Behind the wooden front of an amplifier, one piece has to hold the power switch, headphone jack and volume potentiometer. 300 a year, no dies. Origin on the control axis, at the floor of a pocket in the wall's inner side.

- The pocket is 137.5 × 34 mm with 5.5 mm corner radii, centred on the origin and 14.5 mm deep. Side walls stand at x = ±80 mm.
- Wood screws, 2.5 mm thick, enter the wall's inner face at x = ±75.5 mm.
- Switch at x = -52: 16 mm body; its nut is 22 mm over the corners.
- Jack at -10.5: M12 nose, 5 mm long, with a 2.5 mm nut.
- Potentiometer at 43: M7 bush, and a 2.4 mm wide locking tab 7.8 mm further right.
- M3 earth point at 14.
- Plug or knob may be pushed inward with 100 N.
- Users can touch it through the wall's openings, so it must conduct to earth.

The jack decides the thickness: its 5 mm nose less the 2.5 mm nut leaves 2.5 mm, so I take 2 mm sheet. DC01 steel conducts, folds well and needs only a laser and a press brake.

The sheet is folded into a hat. Its web lies on the pocket's floor and its ears on the wall's inner face, where the screws reach thick wood. At 135.5 mm wide it clears the pocket by 1 mm at each side, and the ears end 1 mm short of the side walls.

A flat web would not do. With 100 N at the jack, the 14.4 mm of steel beside the hole would see about 386 MPa. A flange along the lower edge, reaching 12 mm back, lowers this to about 52 MPa. It ends at x = ±63 mm, just before the pocket's corners begin to curve, and stays 3.5 mm clear of the switch's nut.

A 3 mm hole receives the potentiometer's tab, so the panel takes the torque at the end stops.

CAD program (OpenSCAD, mm):

```openscad
// Control panel. A hat section: its web lies on the pocket's floor (z = 0), its ears on the wall's inner face.

$fn = 96;

WALL = 20;
PLATE_T = 2;
SCREW_HOLE = 3.2;
STUD_D = 3;
BUTTON_X = -52;
JACK_X = -10.5;
KNOB_X = 43;
LIP = 5.5;
BUTTON_HOLE = 16.2;
JACK_NOSE = 12;
BUSH_D = 7;
POT_TAB_X = 7.8;
POT_TAB_HOLE = 3;  // its tab takes the torque at the end stops

// control panel
HAT_W = 135.5;
HAT_BELOW = 13;
HAT_ABOVE = 14;
EAR_END = 79;
EAR_SCREW = 75.5;
BEND_R = 1.5;
FRONT_STUD_X = 14;

// stiffens it against plug and knob
FLANGE_X = [-63, 63];
FLANGE_DEPTH = 12;

// [diameter, x]
CONTROL_HOLES = [
    [BUTTON_HOLE, BUTTON_X],
    [JACK_NOSE + 0.6, JACK_X],
    [BUSH_D + 0.6, KNOB_X],
    [STUD_D, FRONT_STUD_X],
    [POT_TAB_HOLE, KNOB_X + POT_TAB_X]
];

leg = (HAT_W - PLATE_T) / 2;
ear = LIP - WALL - PLATE_T / 2;
half = PLATE_T / 2;
outer_r = BEND_R + PLATE_T;
eps = 0.01;

// points of a quarter bend about c, from angle a to angle b
function arc(c, r, a, b) =
    let (n = ceil($fn / 4))
    [for (i = [0:n]) let (t = a + (b - a) * i / n) c + r * [cos(t), sin(t)]];

// the hat with its bends
module hat_profile() {
    web_bend = [leg + half - outer_r, -outer_r];
    ear_bend = [leg - half + outer_r, ear - half + outer_r];
    right = concat(
        arc(web_bend, outer_r, 90, 0),
        arc(ear_bend, BEND_R, 180, 270),
        [[EAR_END, ear + half], [EAR_END, ear - half]],
        arc(ear_bend, outer_r, 270, 180),
        arc(web_bend, BEND_R, 0, 90)
    );
    left = [for (i = [len(right) - 1:-1:0]) [-right[i][0], right[i][1]]];
    polygon(concat(right, left));
}

// the flange, bent down from the web's lower edge
module flange_profile() {
    bend = [-HAT_BELOW, -outer_r];
    polygon(concat(
        [[0, 0]],
        arc(bend, outer_r, 90, 180),
        [[-HAT_BELOW - outer_r, -FLANGE_DEPTH], [-HAT_BELOW - BEND_R, -FLANGE_DEPTH]],
        arc(bend, BEND_R, 180, 90),
        [[0, -PLATE_T]]
    ));
}

module hole(d, x) {
    translate([x, 0, -WALL])
        cylinder(d = d, h = WALL + eps);
}

difference() {
    union() {
        translate([0, HAT_ABOVE, 0])
            rotate([90, 0, 0])
                linear_extrude(HAT_BELOW + HAT_ABOVE)
                    hat_profile();

        translate([FLANGE_X[0], 0, 0])
            rotate([90, 0, 90])
                linear_extrude(FLANGE_X[1] - FLANGE_X[0])
                    flange_profile();
    }

    for (h = CONTROL_HOLES)
        hole(h[0], h[1]);

    for (x = [-EAR_SCREW, EAR_SCREW])
        hole(SCREW_HOLE, x);
}
```
